Each climbing arm of a tracked police robot needs an endless belt that grips stair edges, wet or dry. A 144 mm wheel drives it through 24 round grooves, 9 mm in diameter, centred on a 145 mm circle; rims 25 mm apart stand on both sides of the belt. A 56 mm roller lies 396 mm away and can be shifted 6 mm either way. It has a central groove 11 mm wide and 4.5 mm deep. Rails between them back the belt, with a central groove 12 mm wide and 3.8 mm deep. On the wheel the tread must run at a radius of 80 mm, level with the main track beside it. The wheel's peak torque is 35 N m. The shop makes 80 belts a year and can afford only simple moulds.

The belt must not stretch, or its lugs would leave the wheel's pitch. It is natural rubber moulded over one 1 mm aramid cord, wound on the mould's core, so the core sets the length. Fourteen turns of 850 N carry 11.9 kN; the drive pulls 35/0.074 = 473 N.

The 8 mm from wheel to tread is split into a 4 mm band and 4 mm cleats. The cord lies in mid-band, at a radius of 74 mm, where 24 grooves give a pitch of 19.37 mm. The loop is 1,124 mm long, which is 58 pitches, with a lug and a cleat at each.

Lugs are 10 mm wide and 3.5 mm high, so they clear the grooves of roller and rails. Their flanks are steep at the root, where they drive, and taper at the tip to find the groove. The band is 24 mm wide between the rims, with 2 mm of rubber beside the outer cords. The core's ribs, which hold the cord during winding, leave a 1.2 mm groove on each side of every lug.

CAD program (CadQuery, mm):

```python
"""Flipper track."""

import math
import cadquery as cq


def polar(radius, angle):
    return (radius * math.cos(math.radians(angle)), radius * math.sin(math.radians(angle)))


AXLE_Z = 80
BELT_T, CLEAT_H, LUG_H, LUG_W, GROOVES = 4, 4, 3.5, 10, 24
LUG_FLANK = [(1, 4.3), (-2, 3.3), (-LUG_H, 1.5)]
WHEEL_R = AXLE_Z - BELT_T - CLEAT_H
TIP_R = 28
FLIPPER_W = 24
CORD_T, CORD_COVER = 1, 2
CORD_RIB, CORD_RIB_AT = 1.2, 5.8
FLIPPER_L, FLIPPER_ANGLE = 396, 12


def about(size, middle=0):
    return (middle - size / 2, middle + size / 2)


def belt_loop(centres, small, inner, outer, width):
    """A band round the drive wheel at the origin and a roller on +X, between two heights over their rims."""
    square = 90 - math.degrees(math.asin((WHEEL_R - small) / centres))
    loop = cq.Workplane("XY", origin=(0, 0, -width / 2))
    for grow in (outer, inner):
        ax, ay = polar(WHEEL_R + grow, square)
        bx, by = polar(small + grow, square)
        bx += centres
        loop = (
            loop.moveTo(ax, ay)
            .threePointArc((-WHEEL_R - grow, 0), (ax, -ay))
            .lineTo(bx, -by)
            .threePointArc((centres + small + grow, 0), (bx, by))
            .close()
        )
    return loop.extrude(width)


def cord_band(centres, small, wide):
    """One cord, wound under 40 N on the mould's core, which so gives the belt its length. Its turns are drawn as a band"""
    return belt_loop(centres, small, *about(CORD_T, BELT_T / 2), wide - 2 * CORD_COVER)


def pad(sketch, width):
    """Extrudes a sketch to a width centred on the belt."""
    return cq.Workplane("XY", origin=(0, 0, -width / 2)).placeSketch(sketch).extrude(width)


centres = FLIPPER_L
small = TIP_R
wide = FLIPPER_W
phase = FLIPPER_ANGLE

r1, r2 = WHEEL_R + BELT_T / 2, small + BELT_T / 2
lean = math.asin((r1 - r2) / centres)
wrap1, run, wrap2 = r1 * (math.pi / 2 + lean), centres * math.cos(lean), r2 * (math.pi / 2 - lean)
length = 2 * (wrap1 + run + wrap2)
count = round(length / (2 * math.pi * r1 / GROOVES))


def station(s):
    """A place on the cord line, with X outward."""
    side, s = (1, s) if s < length / 2 else (-1, length - s)
    if s < wrap1:
        out = math.pi - s / r1
        x, y = r1 * math.cos(out), r1 * math.sin(out)
    elif s < wrap1 + run:
        out = math.pi / 2 - lean
        x, y = r1 * math.cos(out) + (s - wrap1) * math.cos(lean), r1 * math.sin(out) - (s - wrap1) * math.sin(lean)
    else:
        out = (length / 2 - s) / r2
        x, y = centres + r2 * math.cos(out), r2 * math.sin(out)
    return cq.Location((x, side * y, 0), (0, 0, math.degrees(side * out)))


stations = [station((length * k / count - r1 * math.radians(phase)) % length) for k in range(count)]
top = BELT_T / 2 + CLEAT_H

# each leaves a groove, as deep as the cord lies
ribs = pad(
    cq.Sketch()
    .push([place * cq.Location((0, s * CORD_RIB_AT, 0)) for place in stations for s in (-1, 1)])
    .rect(2 * BELT_T, CORD_RIB),
    wide,
).intersect(belt_loop(centres, small, -1, (BELT_T - CORD_T) / 2, wide))

cleats = pad(
    cq.Sketch().push(stations).polygon([(0, -5.5), (top, -3), (top, 3), (0, 5.5), (0, -5.5)]),
    wide,
)

lugs = pad(
    cq.Sketch()
    .push([place * cq.Location((-BELT_T / 2, 0, 0)) for place in stations])
    .polygon([*LUG_FLANK, *[(x, -y) for x, y in LUG_FLANK[::-1]], LUG_FLANK[0]]),
    LUG_W,
)

result = (
    belt_loop(centres, small, 0, BELT_T, wide)
    .union(cleats)
    .cut(ribs)
    .union(lugs)
    .cut(cord_band(centres, small, wide))
)
```
